The lower sprocket of a lift chain sits on an M12 bolt that slides in a slot, so that the chain can be tensioned. This part stands between slotted plate and sprocket.

From the plate's face:
- slot 13 wide, vertical;
- the sprocket bearing's inner ring starts at 12; it is 12 inside and 18 outside;
- the rotating hub, 40 across, starts at 12.5;
- an M6 jack screw, centred 8 out, pushes the part down the slot from above.

If the lift jams going down, both chain strands pull the sprocket up with 1.7 kN each. The part must not rub on the hub or sink into the slot. One per machine, 300 a year.

The part does two jobs on one axis, so it is a stepped ring turned from S235 and zinc-plated.

The foot is 40 across and, less its 0.5 chamfer, leaves 13 of bearing on each side of the slot. Its rim is 11 long, so the jack screw at 8 lands on it. Under 3.4 kN the screw's chamfered end, about 4.8 across, flattens a small seat on the round rim and then presses with about 190 MPa, which the steel bears.

The last millimetre steps down to 18, the size of the bearing's inner ring. The nose clamps only that ring, and the rim stays 1.5 from the turning hub.

The bore is 13 for the M12 bolt. With its chamfer that leaves the nose's end 109 mm2, which would yield at 26 kN. The bolt is therefore tightened to no more than 20 kN, or 183 MPa, and the jack screw stays in place to share the chain's pull.

The model, in OpenSCAD:

```openscad
// Idler spacer. Its broad foot spans the slot, and the jack screw bears on its rim.

$fn = 96;

MAST_X = 385;
MAST_T = 3;
DOUBLER = [136, 155, 10];
CHAIN_X = 416;
IDLER_SEAT_D = 40;

IDLER_SPACER_L = CHAIN_X - 6 - MAST_X - MAST_T - DOUBLER[2];
BORE_R = 6.5;
BORE_CHAMFER = 0.3;
RIM_R = 9;
RIM_H = 1;
FOOT_R = IDLER_SEAT_D / 2;
FOOT_H = IDLER_SPACER_L - RIM_H;
FOOT_CHAMFER = 0.5;

// A turned profile through points [r, z].
profile = [
    [BORE_R, BORE_CHAMFER],
    [BORE_R + BORE_CHAMFER, 0],
    [FOOT_R - FOOT_CHAMFER, 0],
    [FOOT_R, FOOT_CHAMFER],
    [FOOT_R, FOOT_H - FOOT_CHAMFER],
    [FOOT_R - FOOT_CHAMFER, FOOT_H],
    [RIM_R, FOOT_H],
    [RIM_R, IDLER_SPACER_L],
    [BORE_R + BORE_CHAMFER, IDLER_SPACER_L],
    [BORE_R, IDLER_SPACER_L - BORE_CHAMFER]
];

rotate_extrude()
    polygon(profile);
```
